- Six of these, three along each top edge of a low vehicle, roll along the painted legs of the rack it drives under.
- Turns on a 608 bearing (8 × 22 × 7 mm), whose inner ring is fixed. The bearing lies from 3.5 to 10.5 mm above the deck.
- The bolt's head, 13 mm across, ends 12 mm above the deck and should not catch on anything.
- The axis is 13 mm inside the body's side; the rim must stand at least 10 mm outside it.
- Must not rub on the deck. The part of the rack that passes overhead is 25 mm above it.
- Side load up to 400 N, about the grip of the driving wheels. Dusty, no lubrication.
- 1,200 a year.

Acetal runs along painted steel without scoring it and needs no grease. At 1,200 a year it is turned from rod, with no mould to pay for, and bearing seat and rim are cut in one chucking so that they run true to each other.

The rim is 52 mm across and stands 13 mm outside the body. The roller is 11 mm high, from 1 to 12 mm above the deck: clear below, and level with the bolt's head above. The rim's edges are rounded by 3 mm, so no sharp corner digs into a leg.

The bearing is pressed in from below with 0.06 mm of interference, up to a lip 1.5 mm thick. The lip's 19 mm opening clears the bolt's head. Plastic relaxes, so the press fit is not trusted alone: a groove, 23 mm across and 1.1 mm wide, takes a circlip under the bearing.

The model, in CadQuery:

```python
"""Guide roller. Its 608 bearing is pressed in from below, up to a lip, and kept there by a circlip.

z points up along the axis, from the roller's underside, which runs 1 mm above the deck."""

import cadquery as cq

WALL = 3
DECK_Z = 285
ROLLER_D = 52
ROLLER_TOP = 297
ROLLER_H = 11
ROLLER_EDGE = 3
ROLLER_LIP = 19
SPACER_H = 6.5
ROLLER_BEARING, ROLLER_GROOVE, ROLLER_RISE = (8, 22, 7), (23, 1.1), ROLLER_TOP - ROLLER_H - DECK_Z + WALL  # 608 and DIN 472 22
PRESS = 0.03
LEAD_IN = 0.5  # chamfer at the mouth of a fitting bore

ROLLER_BORE, ROLLER_FLOOR = ROLLER_BEARING[1] / 2 - PRESS, SPACER_H - ROLLER_RISE
ROLLER_SEAT = [(ROLLER_BORE + 0.3, 0), (ROLLER_BORE, 0.3), (ROLLER_BORE, ROLLER_FLOOR + ROLLER_BEARING[2]), (ROLLER_LIP / 2, ROLLER_FLOOR + ROLLER_BEARING[2])]

r = ROLLER_D / 2
roller = (
    cq.Workplane("XZ")
    .polyline([(r, 0), (r, ROLLER_H), (ROLLER_LIP / 2 + LEAD_IN, ROLLER_H), (ROLLER_LIP / 2, ROLLER_H - LEAD_IN), *ROLLER_SEAT[::-1]])
    .close()
    .revolve(360, (0, 0), (0, 1))
    .edges(cq.selectors.RadiusNthSelector(-1))
    .fillet(ROLLER_EDGE)
)

groove_d, groove_w = ROLLER_GROOVE
groove = cq.Workplane("XY", origin=(0, 0, ROLLER_FLOOR)).circle(groove_d / 2).extrude(-groove_w)

result = roller.cut(groove)
```
